Please close a gap in the front of the machine's left column cover. The cover is 2 mm painted mild steel sheet. Its front face ends high up, and a separate service panel begins further down.

Datums are the cover's outer side face, its front plane, and the lower edge of its front face. The gap runs from the side face to 200 mm inward, and from the datum edge down to the service panel's top edge, 139 mm below. The cover's side wall continues down past the gap.

Behind it, a machined pad on the column stands 2 mm behind the front plane, from 130 to 190 mm inward, over the full height. The piece stays with the cover, which is drawn off sideways, away from the machine. The service panel comes off forward on its own. There is no load beyond a hand pushing on it, and some oil mist. One per machine, 60 a year.

This is a cover panel with almost no depth behind it, so I use one L-shaped piece of 2 mm DC01 sheet, laser cut, bent once and powder coated like its surroundings. With its front in the common plane, its back just lies on the column's pad, which supports it against a push.

The face is 137 mm high in a gap of 139 mm. That leaves a 1 mm joint above and below, so the service panel can come off without rubbing.

At the outer side a 30 mm flange turns back and lies against the inside of the cover's side wall. There it can be welded to the cover, and the two come off together. The inner edge has no flange: one there would catch on the pad as the cover is drawn sideways.

The model, in OpenSCAD:

```openscad
// Column infill, drawn where it sits in the machine: x = 0 is the machine's middle, z = 0 the floor, and +y points to the rear.
// The cover's outer side face is at x = -870, its front plane at y = 0, and the lower edge of its front face at z = 1371.

$fn = 96;

SHEET = 2;
COVER_HALF = 870;
OPENING_HALF = 670;
COVER_SEAM = 1230;
COVER_KNEE = 1385;
RETURN = 30;  // depth of the side flange
RADIUS = SHEET;  // inside of the bend

function arc(centre, r, from, to, steps = $fn / 4) =
    [for (i = [0 : steps]) let (a = from + (to - from) * i / steps)
        centre + r * [cos(a), sin(a)]];

// Bent sheet, with its show side toward -y and -x.
module column_panel(zs) {
    side = SHEET - COVER_HALF;
    centre = [side + SHEET + RADIUS, SHEET + RADIUS];

    translate([0, 0, zs[0]])
        linear_extrude(height = zs[1] - zs[0])
            polygon(concat(
                [[-OPENING_HALF, 0], [-OPENING_HALF, SHEET]],
                arc(centre, RADIUS, 270, 180),
                [[side + SHEET, RETURN], [side, RETURN]],
                arc(centre, RADIUS + SHEET, 180, 270)
            ));
}

column_panel([COVER_SEAM + 3, COVER_KNEE - 15]);
```
